- Main bending member of one half of a drone's detachable wing.
- Datum: the aircraft's centre plane.
- It butts on a flange whose face is 102 mm out.
- A removable joiner, 26.8 mm across, slides into it and reaches 420 mm out. Separate bonded sleeves, which can be made to suit, guide the joiner.
- The clear depth between the wing skins is 36 mm at 1,250 mm out, and shrinks beyond that.
- From 860 mm outward a thinner second spar runs alongside. Ribs tie the two together at 870 and at 1,244 to 1,256 mm.
- Bending where the joiner ends: 365 N m, at 3 g and 40 kg.
- Foam surrounds it. 48 a year.

The worst section is where the joiner stops and this tube is alone. I choose drawn 7075-T6 tube, 32 mm outside with a 1.3 mm wall. Its section modulus is 925 mm³, so 365 N m gives 395 MPa against a yield near 480, without counting any help from the skins.

The diameter comes from both sides. Inside, 29.4 mm leaves room for sleeves round the 26.8 mm joiner. Outside, 32 mm still fits the 36 mm between the skins at the outer end, with about 2 mm to spare above and below.

It starts 0.1 mm off the flange and ends at 1,256 mm, flush with the outer tie rib, where the second spar and the skins take over. That makes 1,154 mm and about 410 g. There are no holes: everything is bonded on, so nothing weakens the tube. Sawing to length and deburring finish it.

CAD program (build123d, mm):

```python
"""Wing spar."""

from build123d import *

BOND = 0.1
CRADLE_T = 2
CRADLE_X = (24, 99)
ROOT_FLANGE = 2  # thickness of the flange on which the spar butts
SPAR = dict(y=20, z=5.6, d=32, wall=1.3, start=CRADLE_X[1] + CRADLE_T / 2 + ROOT_FLANGE + BOND, end=1256)
CUT = Mode.SUBTRACT
d = SPAR["d"]
wall = SPAR["wall"]
start = SPAR["start"]
end = SPAR["end"]

with BuildPart() as length:
    with BuildSketch(Plane.YZ.offset(start)):
        Circle(d / 2)
        if wall:
            Circle(d / 2 - wall, mode=CUT)
    extrude(amount=end - start)

result = length.part
```
